Red LED digits 14.2 mm high, to be read from 2.5 m, need a filter in front of them, between a printed film and a metal front plate that both have a 64 × 20 mm opening centred 12 mm above the face's centre. From that centre, green and yellow 3 mm lamps come through 34 mm to the left and right and 24 mm up, a red one 19 mm right and 25 mm down, and a switch with a 12 mm body and a 15.5 mm collar 21 mm left and 25 mm down. The bezel in front has a 76 mm square opening, with 4.8 mm bosses beside the filter on an 83 mm square pitch, and the lamps' 4 mm flanges begin 3.3 mm behind the film; make 500 a year.

Red acrylic passes the light of the digits and darkens the unlit segments around them. A pane of the opening's size alone would leave the film without support beside it, so one flat sheet of 80 × 80 mm backs it over the bezel's whole opening. It is laser cut, with no bends.

The sheet is 3 mm thick, which stops 0.3 mm short of the lamps' flanges. Three 3.6 mm holes let the lamps through, because a red filter would block the green one and discolour the yellow. A 13 mm hole clears the switch body by 0.5 mm all round and still leaves a rim under its collar.

The corners are cut off by 3 mm. Left square, they would run into the bezel's bosses. The outline reaches 2 mm past the bezel's opening on every side. There is no hole in front of the digits, so the sheet also closes the opening.

The model, in FreeCAD:

```python
"""Red window."""

import FreeCAD as App
import Part
from FreeCAD import Vector

FACE = 80
FACE_CORNER = 3
FILTER_T = 3
FACE_PLAY = 0.4
LAMP_HOLE, LAMPS = 3.6, {"UR": (-34, 24), "OR": (34, 24), "Power": (19, -25)}
SWITCH_HOLE = 12.2
SWITCH_AT = (-21, -25)


def holes(places, d):
    """Round holes through the filter."""
    return [Part.makeCylinder(d / 2, FILTER_T + 2, Vector(x, y, -1)) for x, y in places]


a = FACE / 2
b = a - FACE_CORNER
outline = [(-b, -a), (b, -a), (a, -b), (a, b), (b, a), (-b, a), (-a, b), (-a, -b), (-b, -a)]
face = Part.Face(Part.makePolygon([Vector(x, y, 0) for x, y in outline]))
plate = face.extrude(Vector(0, 0, FILTER_T))

result = plate.cut(holes(LAMPS.values(), LAMP_HOLE) + holes([SWITCH_AT], SWITCH_HOLE + 2 * FACE_PLAY))
Part.show(result)
```
